Design the lid for the belt side of a robot's wrist. It also holds the outer end of one shaft. We make 1,000 robots a year, with one each.

Datum is the joint face on the aluminium wrist, with the origin on the shaft that the lid supports and x forward. The rim is an oval, about 83 mm in radius round the origin and 63 round x = -245. It has thirteen M5 threads: at x = -170, -115 and -60, 71 either side; five on radius 71 round the front, 45° apart; and two at x = -228, 58 either side. Two 5 mm pins stand 8 mm out of it: a round one (m6) at (-30, 71) and a diamond one at (-142, -71).

Pulleys, 35 mm in radius at most, stand 16 mm out of the joint, and the other shafts' ends up to 20. A belt tensioner with a 40 mm roller stands 18 mm out at (-65, 32). The supported shaft carries a 6202 bearing (35 outside) from 17 to 28 mm out. Take 1 kN of belt pull on it.

Fitters take the lid off to change belts. Expect spatter and knocks.

The lid is a shallow oval shell with a bearing seat inside, so casting suits it. At 1,000 a year a sand pattern is enough, and A356 matches the wrist as it warms.

It stands 33 mm high. The hollow is 28 mm deep, which clears the shaft ends by 8 mm and leaves a roof of 5 mm, or 4 over the supported shaft. Its sides lean by 10° and the outside by 3°, so the pattern draws easily, and the top edge is rounded by 17 mm against knocks.

A boss inside holds the bearing in a 35 H7 bore, with 6.5 mm of wall. The ring slides in it, so that the lid can lift off without a puller. The bore ends 28.5 mm out, 0.5 mm beyond the ring. If it ended at 28, just where the ring does, a small error in length would let the screws squeeze the bearing.

The two pins put the bore in line with the shaft, which screws in clearance holes couldn't do. A 5 H7 hole in the lid could be 0.012 mm too tight for the round m6 pin, though, and hold the lid fast. So both pin holes are reamed to 5.02 with one tool, which leaves the round pin at least 0.008 mm of play.

The screw heads are sunk 23 mm, so that short M5 screws clamp only 10 mm of metal and nothing stands proud. The roof also has a plugged M16 × 1.5 inspection hole.

The part in build123d (millimetres):

```python
"""Wrist cover."""

import math
from collections import namedtuple
from functools import cache
from build123d import *

FORE = (1, 0, 0)
LEFT = (0, 1, 0)
RIGHT = (0, -1, 0)
UP = (0, 0, 1)
DOWN = (0, 0, -1)
THIN_STOCK = 2
LEAD_IN = 0.8
PITCH = {3: 0.5, 4: 0.7, 5: 0.8, 6: 1, 8: 1.25, 10: 1.5, 12: 1.75, 16: 2, 20: 2.5, 24: 3}
CLEAR = {3: 3.4, 4: 4.5, 5: 5.5, 6: 6.6, 8: 9, 10: 11, 12: 13.5, 16: 17.5, 24: 26}
Holes = namedtuple("Holes", "name face spots d depth kind over pitch", defaults=("drill", 0, None))
Seat = namedtuple("Seat", "name face d height cored fit", defaults=(0, False))
Pad = namedtuple("Pad", "name face length width height cored", defaults=(False,))
PAD_CORNER = 25
Side = namedtuple("Side", "name face length height d")


def facing(origin, normal):
    """The plane at origin that looks along normal."""
    n = Vector(normal).normalized()
    x = Vector(LEFT if abs(n.X) > 0.9 else FORE)
    return Plane(origin, x_dir=x - n * x.dot(n), z_dir=n)


def polar(r, angle, centre=(0, 0)):
    return centre[0] + r * math.cos(math.radians(angle)), centre[1] + r * math.sin(math.radians(angle))


def grid(xs, ys):
    return tuple((x, y) for x in xs for y in ys)


def outline(points, plane=Plane.XY):
    """A polygon; a third number rounds that corner."""
    with BuildSketch(plane) as sketch:
        with BuildLine():
            Polyline(*[p[:2] for p in points], close=True)
        make_face()
        for x, y, radius in (p for p in points if len(p) == 3):
            fillet(sketch.vertices().sort_by_distance((x, y, 0))[0], radius)
    return sketch.sketch


def hull(circles, plane=Plane.XY):
    """The band round circles (x, y, r), given anticlockwise. One with a negative r presses it in from outside."""
    pairs = list(zip(circles, [*circles[1:], circles[0]]))
    normals = [math.degrees(math.atan2(b[1] - a[1], b[0] - a[0]) - math.acos((a[2] - b[2]) / math.dist(a[:2], b[:2]))) for a, b in pairs]
    with BuildSketch(plane) as sketch:
        with BuildLine():
            for (a, b), before, after in zip(pairs, [normals[-1], *normals], normals):
                ThreePointArc(polar(a[2], before, a), polar(a[2], before + (after - before) % math.copysign(360, a[2]) / 2, a), polar(a[2], after, a))
                Line(polar(a[2], after, a), polar(b[2], after, b))
        make_face()
    return sketch.sketch


def oblong(length, width, corner, plane=Plane.XY):
    with BuildSketch(plane) as sketch:
        RectangleRounded(length, width, corner)
    return sketch.sketch


def stadium(length, width, plane):
    """length: between the centres of its ends."""
    with BuildSketch(plane) as sketch:
        SlotCenterToCenter(length, width)
    return sketch.sketch


def turned(profile, plane=Plane.XY, mode=Mode.ADD):
    """Revolves a profile of (r, z) about the plane's normal."""
    half = Plane(plane.origin, x_dir=plane.x_dir, z_dir=-plane.y_dir)
    return revolve(outline(profile, half), Axis(plane.origin, plane.z_dir), mode=mode)


def raised(sketch, way, height, draft=0, mode=Mode.ADD):
    """Extrudes a sketch along way; with draft it narrows as it rises."""
    face = sketch.face()
    return extrude(face if face.normal_at().dot(Vector(way)) > 0 else -face, height, taper=draft, mode=mode)


def hole_profile(holes):
    r, top, depth = holes.d / 2, holes.over, holes.depth
    point = math.tan(math.radians(20 if holes.d < 30 else 31))  # carbide drills have a point of 140 degrees, the large twist drills one of 118
    if holes.kind == "flat":
        return [(0, top), (r, top), (r, -depth), (0, -depth)]
    if holes.kind == "drill" or holes.kind == "jig ream" and holes.d < 30:
        return [(0, top), (r, top), (r, -depth), (0, -depth - r * point)]
    core, deep = pilot_hole(holes)
    if holes.kind == "jig ream":
        return [(0, top), (r, top), (r, -depth), (core / 2, -depth), (0, -depth - core / 2 * point)]
    return [(0, top), (r, top), (r, -depth), (core / 2, -depth), (core / 2, -deep), (0, -deep - core / 2 * point)]


def pilot_hole(holes):
    """Size and depth of the drill that goes before a tap or reamer."""
    if holes.kind in ("ream", "jig ream"):
        return round(holes.d - (0.2 if holes.d <= 13 else 0.5), 1), holes.depth + 1
    pitch = holes.pitch or PITCH[holes.d]
    return round(holes.d - pitch + 0.01, 1), holes.depth + 2 * pitch


def machine(*features):
    """Cuts holes, seats, sides and pads out of the part that is being built."""
    for f in features:
        if isinstance(f, Holes):
            tool = turned(hole_profile(f), mode=Mode.PRIVATE)
            with Locations(f.face), Locations(*f.spots):
                add(tool, mode=Mode.SUBTRACT)
        elif isinstance(f, Seat):
            r = f.d / 2
            mouth = [(r, f.height - LEAD_IN), (r + LEAD_IN, f.height)] if f.fit else [(r, f.height)]
            turned([(0, 0), (r, 0), *mouth, (0, f.height)], f.face, Mode.SUBTRACT)
        elif isinstance(f, Side):
            raised(stadium(f.length, f.d, Plane(f.face.offset(f.d / 2).origin, x_dir=f.face.x_dir, z_dir=f.face.y_dir)), f.face.y_dir, f.height, mode=Mode.SUBTRACT)
        else:
            raised(oblong(f.length, f.width, PAD_CORNER, f.face), f.face.z_dir, f.height, mode=Mode.SUBTRACT)


Bearing = namedtuple("Bearing", "bore od width")
B6202 = Bearing(15, 35, 11)


def plug_hole(name, face, depth):
    return Holes(name, face, [(0, 0)], 16, depth, "tap", 3, 1.5)


APEX_5, APEX_6 = -245, -165  # x of the other two shafts under the lid
COVER_Y = -108
COVER_TOP = -141
OVAL_SCREWS = (*grid([-170, -115, -60], [-71, 71]), *(polar(71, a) for a in (-90, -45, 0, 45, 90)), *grid([-228], [-58, 58]))
COVER_FACE = facing((0, COVER_Y, 0), RIGHT)
COVER_DOWEL_D, COVER_DOWEL_LENGTH = 5, 16
COVER_DOWELS = Holes("Cover dowels", COVER_FACE, [(-30, 71), (-142, -71)], COVER_DOWEL_D, COVER_DOWEL_LENGTH / 2 + 1, "ream")


def oval(front, middle, rear, plane):
    """An oval outline, from its radii round the supported shaft and the other two."""
    return hull([(0, 0, front), (APEX_6, 0, middle), (APEX_5, 0, rear), (APEX_6, 0, middle)], plane)


COVER_HEIGHT, COVER_GRIP = COVER_Y - COVER_TOP, 10
COVER_BEARING_Z = 17
COVER_BEARING_PLAY = 0.5  # the bore ends so far beyond the ring, so that the screws can't squeeze the bearing
COVER_INSIDE = [Pad("Joint face", facing((-115, 0, 0), DOWN), 450, 190, THIN_STOCK),
                Seat("Shaft relief", facing((0, 0, COVER_BEARING_Z + B6202.width + 1), DOWN), 30, B6202.width + 2),
                Seat("A5 shaft bearing", facing((0, 0, COVER_BEARING_Z + B6202.width + COVER_BEARING_PLAY), DOWN), B6202.od, B6202.width - 0.5 + COVER_BEARING_PLAY, 30, True),
                COVER_DOWELS._replace(face=facing((0, 0, 0), DOWN), spots=[(x, -y) for x, y in COVER_DOWELS.spots], d=COVER_DOWEL_D + 0.02),  # slides off an m6 pin
                Holes("Screw holes", facing((0, 0, 0), DOWN), OVAL_SCREWS, CLEAR[5], COVER_GRIP + 1)]
COVER_SEATS = Holes("Screw seats", facing((0, 0, COVER_HEIGHT), UP), OVAL_SCREWS, 11, COVER_HEIGHT - COVER_GRIP, "flat")
COVER_PLUG = plug_hole("Inspection plug", facing((-60, 0, COVER_HEIGHT), UP), 13)


@cache
def wrist_cover_casting():
    """Its outside and its hollow."""
    with BuildPart() as skin:
        raised(oval(83, 82.5, 63, Plane.XY.offset(-THIN_STOCK)), UP, COVER_HEIGHT + THIN_STOCK, 3)
        fillet(skin.edges().group_by(Axis.Z)[-1], 17)
    with BuildPart() as room:
        raised(oval(63, 62, 49, Plane.XY.offset(-19)), UP, COVER_HEIGHT + 14, 10)
        fillet(room.edges().group_by(Axis.Z)[-1], 4)
        turned([(0, COVER_BEARING_Z + 0.5), (24, COVER_BEARING_Z + 0.5), (26, COVER_HEIGHT - 4), (0, COVER_HEIGHT - 4)], mode=Mode.SUBTRACT)
        turned([(0, -4), (17, -4), (16, -10), (0, -10)], COVER_PLUG.face, Mode.SUBTRACT)
    return skin.part, room.part


def cast_part(skin, rooms, *features):
    with BuildPart() as part:
        add(skin)
        for room in rooms:
            add(room, mode=Mode.SUBTRACT)
        machine(*features)
    return part.part


skin, room = wrist_cover_casting()

result = cast_part(skin, [room], *COVER_INSIDE, COVER_SEATS, COVER_PLUG)
```
